I need the post that keeps the two centre plates of our spraying drone parallel. The plates are laminate, 2.5 mm thick, and their facing sides are 40 mm apart. Each has a 3.4 mm hole on the post's axis. An M3 button-head screw comes through each plate and reaches 5.5 mm beyond it, tightened to 0.8 N m.

The arm clamps between the plates carry the flight loads, so the post mainly sees the pull of its own screws. You have a clear space 12 mm across around the axis. It gets damp in there, and some spray mist finds its way in. We use 4,800 a year.

The length is given: 40 mm between two faces that must be square, so the post is faced at both ends on a lathe. It is 6061-T6 bar, anodised against damp.

A screw at 0.8 N m pulls with about 0.8 / (0.2 x 0.003) = 1.3 kN. A 6 mm post leaves 21 mm² around an M3 thread, so it sees 63 MPa, well below the alloy's yield. The 6 mm face also covers the plate's 3.4 mm hole with a 1.3 mm land all round.

Each end has 8 mm of full thread in a hole drilled 10 mm deep. The screw reaches 5.5 mm, so it can't bottom before its head clamps the plate. Two blind holes leave the middle solid. Both ends are alike, so the post can't be fitted upside down.

The model, in build123d:

```python
"""Spacer."""

from build123d import *

PITCH = {3: 0.5, 4: 0.7, 5: 0.8}
PLATE_GAP = 40
SPACER_D = 6
UP, DOWN = (0, 0, 1), (0, 0, -1)
BASE = (Align.CENTER, Align.CENTER, Align.MIN)


def outline(points, plane=Plane.XY, radius=0, inset=0):
    """A sketch through points; a third number rounds that corner."""
    with BuildSketch(plane) as sketch:
        add(Face(Wire.make_polygon([(p[0], p[1], 0) for p in points])))
        if inset:
            offset(amount=-inset, kind=Kind.INTERSECTION)
        if radius:
            fillet(sketch.vertices(), radius)
        for x, y, r in (p for p in points if len(p) == 3):
            fillet(sketch.vertices().sort_by_distance((x, y, 0))[0], r)
    return sketch.sketch


def turned(profile, mode=Mode.ADD, at=(0, 0, 0), along=UP):
    """Revolves (radius, height) points about an axis."""
    side = Plane(at, z_dir=along).x_dir
    revolve(outline(profile, Plane(at, x_dir=side, z_dir=side.cross(Vector(along)))), Axis(at, along), mode=mode)


def tapped(at, along, d, thread, drilled, pitch=None):
    """A blind tapped hole with its drill's point."""
    core = (d - (pitch or PITCH[d])) / 2
    turned([(0, 0), (d / 2, 0), (d / 2, thread), (core, thread), (core, drilled), (0, drilled + core * 0.6)], Mode.SUBTRACT, at, along)


with BuildPart() as spacer:
    Cylinder(SPACER_D / 2, PLATE_GAP, align=BASE)
    tapped((0, 0, 0), UP, 3, 8, 10)
    tapped((0, 0, PLATE_GAP), DOWN, 3, 8, 10)

result = spacer.part
```
